To keep a stove's window clean, a sheet of air is blown down its inner face. This part forms the chamber and outlet for that air. Depths count rearward from the front plate's inner face, heights downward from the firebox top.

- The front plate's opening starts 78 mm down. The glass is 27 mm in front of the datum face.
- Air enters from two side ducts 440 mm apart, through windows at depth 6 to 36, 8 to 50 mm down.
- The outlet should run the full width and have 2,500 to 3,000 mm², more than the 1,900 mm² control valve upstream.
- Smoke passes behind this part, in front of a baffle whose edge is at depth 90. Leave it at least 16,100 mm² over the 440 mm width.
- Flames reach it.
- Needed: 1,500 a year.

An outlet of 2,500 to 3,000 mm² over 440 mm means a slot about 6 mm wide. The plate forms it against the upper edge of the front plate's opening, so no separate nozzle is needed.

From the firebox top it drops 42 mm upright, then slopes forward at 45° for another 46 mm. Its lip ends 88 mm down, 10 mm below the edge of the opening. The air is squeezed between the two and leaves forward and downward onto the glass. The slot has about 2,700 mm², so the valve upstream stays the narrowest place.

The upright's back face is at depth 49. The chamber takes in both duct windows, and 41 mm remains to the baffle: 41 × 440 = 18,000 mm² for the smoke.

It is 3 mm S235, laser cut with one bend, and welded along the top and at both ends.

CAD program (CadQuery, mm):

```python
"""Wash plate.

The origin is in the middle of the width, at the back face's knee before rounding:
at depth 49, 42 mm below the firebox top. Y points rearward, Z up.
"""

import math

import cadquery as cq

BOX_H = 438
BOX_FRONT = -195
WALL = 5
DUCT_T = 3
IN_FRONT = BOX_FRONT + WALL
MOUTH_X = 220
AIR_BACK = -141
WASH_KNEE = 396
WASH_LIP = 350

drop = WASH_KNEE - WASH_LIP
lip_y = IN_FRONT + DUCT_T - AIR_BACK
top = BOX_H - WASH_KNEE
slope = math.atan2(drop, -lip_y)
knee_z = DUCT_T * (1 - math.sin(slope)) / math.cos(slope)  # the knee on the inside of the bend

plate = (
    cq.Workplane("YZ")
    .polyline([
        (lip_y, -drop),
        (0, 0),
        (0, top),
        (-DUCT_T, top),
        (-DUCT_T, knee_z),
        (lip_y - DUCT_T * math.sin(slope), -drop + DUCT_T * math.cos(slope)),
    ])
    .close()
    .extrude(MOUTH_X, both=True)
    # the bend, at inside radius DUCT_T
    .edges(cq.selectors.NearestToPointSelector((0, 0, 0)))
    .fillet(2 * DUCT_T)
    .edges(cq.selectors.NearestToPointSelector((0, -DUCT_T, knee_z)))
    .fillet(DUCT_T)
)

result = plate
```
